- Holds together the middle joint of a toy dumper, on which the front half turns.
- From the top it passes through a zinc casting 7.1 mm thick, a steel plate of 2 mm and a zinc cap of 2 mm. All have 4.2 mm holes.
- The turning piece runs round the casting and must not be clamped.
- The top face is 11 mm wide and in plain view, under a child's fingers.
- Below, the cap has a recess 8.8 mm across and 1.8 mm deep. The end must stay inside it, and the setting tool must fit too.
- Load: up to 220 N, trying to part plate and casting; count on no help from other fixings.
- It is never taken apart. Damp hands and dry sand.
- 100,000 a year.

A permanent joint, set from one side in a small recess, suits a semi-tubular rivet. It is cold-headed from soft C10C steel, so that the tail can roll without cracking, and nickel-plated.

The shank is 4 mm, and 11.1 mm long under the head to match the stack. The low dome, 8.8 mm across and 1.8 mm high, stays within the 11 mm face and has no corner to catch a finger.

Only the tail is hollow. A 2.8 mm bore leaves a 0.6 mm wall, thin enough to roll out to 6 mm. The rolled rim is 0.6 mm high, so it sits 1.2 mm inside the recess. The weakest section is this tube: 220 N on 6.4 mm² is 34 MPa. The bore ends in a cone just inside the shank, which stays solid through the plate and the casting.

CAD program (CadQuery, mm):

```python
"""Pivot rivet. It clamps plate and cap against the casting's lower end, so the turning piece stays free. Drawn as set, with its tail rolled over; before that the tail is a straight tube, which stands about 2.1 mm out of the stack (the same volume as the rim)."""

import math

import cadquery as cq

RIVET_D = 4
RIVET_HEAD_D = 8.8
RIVET_HEAD_H = 1.8
TAIL_BORE, TAIL_D, TAIL_H = 2.8, 6, 0.6  # the rivet's rolled tail
TONGUE_TOP = 24.5
LINK_T = 2
LINK_TOP = 17.4
CAP_T = 2
CAP_TOP = LINK_TOP - LINK_T
RIVET_GRIP = TONGUE_TOP - CAP_TOP + CAP_T

r, bore, end = RIVET_D / 2, TAIL_BORE / 2, -RIVET_GRIP
foot = [(r, end), (TAIL_D / 2, end), (TAIL_D / 2, end - TAIL_H), (bore, end - TAIL_H)]

# the head's dome, level at its top
rise = RIVET_HEAD_H - 0.4
dome_r = ((RIVET_HEAD_D / 2) ** 2 + rise**2) / (2 * rise)
half = math.asin(RIVET_HEAD_D / 2 / dome_r) / 2
dome_mid = (dome_r * math.sin(half), RIVET_HEAD_H - dome_r * (1 - math.cos(half)))

rivet = (
    cq.Workplane("XZ")
    .moveTo(0, RIVET_HEAD_H)
    .threePointArc(dome_mid, (RIVET_HEAD_D / 2, 0.4))
    .polyline(
        [(RIVET_HEAD_D / 2, 0), (r, 0), *foot, (bore, end + 1), (0, end + 1.5)],
        includeCurrent=True,
    )
    .close()
    .revolve(360, (0, 0, 0), (0, 1, 0))
)

result = rivet
```
